Passes the push of an engine's flyweights, inside the crankcase, to a lever outside.

- Datum: the axis of the flyweights' sleeve, which is horizontal.
- The sleeve's flat end, 10 mm across, can move 3.5 mm. Its centre passes 22.3 mm from the shaft's upright axis, and it must push the shaft round by 8.5 degrees. At rest the end stands 3 mm short of that axis.
- A fixed bush with a 6.1 mm bore guides the shaft from 9 to 84.7 mm above the datum. The piece goes in from below.
- The outer lever is a 2 mm plate with its underside 90.4 mm above the datum. Its hole is 6.1 mm with a flat 2.25 mm from the centre, on the side to which the sleeve pushes. It must not slip, and must come off for service.
- A spring on the lever loads the shaft with up to 1.6 Nm.
- Hot oil below, weather above.
- 50,000 a year.

One bent rod can be both shaft and finger, with no joint to work loose. I take 6 mm mild steel S235, zinc plated, which leaves 0.1 mm of play in the bush.

The lower end turns through a right angle with a 9 mm radius, so the bend finishes just under the bush. The finger reaches 30 mm from the axis and covers the sleeve's whole end, which lies between 17.3 and 27.3 mm.

The 1.6 Nm bends the finger's root with 1,600 / 21.2 = 75 MPa, and twists the thread's core with about the same. Yield is 235 MPa, or 136 in shear.

Nothing on the upper end may be thicker than the rod, or it would not pass the bush. So it has an M6 thread, 16 mm long, for a nut on each side of the lever, and a flat 2.2 mm from the centre over the last 9 mm. The flat sets the lever's angle, but can't carry the torque: spread over half the flat's width, 2.04 mm, on the 2 mm plate, it would press with 1,600 / 1.02 / 4.08 = 384 MPa, which is above yield even without the thread's grooves. The nuts' grip carries it, so they must be tightened against each other to 3 Nm. They then press with about 3,000 / (0.2 x 6) = 2,500 N, and at a friction of 0.15 their two threads hold 2 x 2,500 x 0.15 x 2.67 / cos 30 = 2,300 Nmm, or 2.3 Nm; the lever's two faces hold more.

The part in FreeCAD (millimetres):

```python
"""Governor shaft. Z is up along its axis, from 43.6 mm below the datum; the finger points to +Y, and the sleeve pushes toward +X."""

from math import cos, radians, sin

import FreeCAD as App
import Part
from FreeCAD import Vector

MODULE = 2
CRANK_TEETH = 30
GOVERNOR_TEETH = 22


def polar(r, angle):
    return r * cos(radians(angle)), r * sin(radians(angle))


GOVERNOR_ANGLE = 57
GOVERNOR_ARM_Z = 134
GOVERNOR_AT = polar(MODULE * (CRANK_TEETH + GOVERNOR_TEETH) / 2, GOVERNOR_ANGLE)

GOVERNOR_ROD = 6
PADDLE = 30
ROD_TOP = GOVERNOR_ARM_Z + 9
ROD_BEND = 9
ROD_FLAT = 2.2

bend_z = GOVERNOR_AT[1] + ROD_BEND

shaft = Part.makeCylinder(GOVERNOR_ROD / 2, ROD_TOP - bend_z, Vector(0, 0, bend_z))

section = Part.Circle(Vector(0, 0, bend_z), Vector(0, 0, 1), GOVERNOR_ROD / 2)
bend = Part.Face(Part.Wire(section.toShape())).revolve(
    Vector(0, ROD_BEND, bend_z), Vector(1, 0, 0), 90
)

finger = Part.makeCylinder(
    GOVERNOR_ROD / 2,
    PADDLE - ROD_BEND,
    Vector(0, ROD_BEND, GOVERNOR_AT[1]),
    Vector(0, 1, 0),
)

rod = shaft.multiFuse([bend, finger])

flat = Part.makeBox(
    5 - ROD_FLAT, 10, ROD_TOP - GOVERNOR_ARM_Z, Vector(ROD_FLAT, -5, GOVERNOR_ARM_Z)
)

result = rod.cut(flat).removeSplitter()
Part.show(result)
```
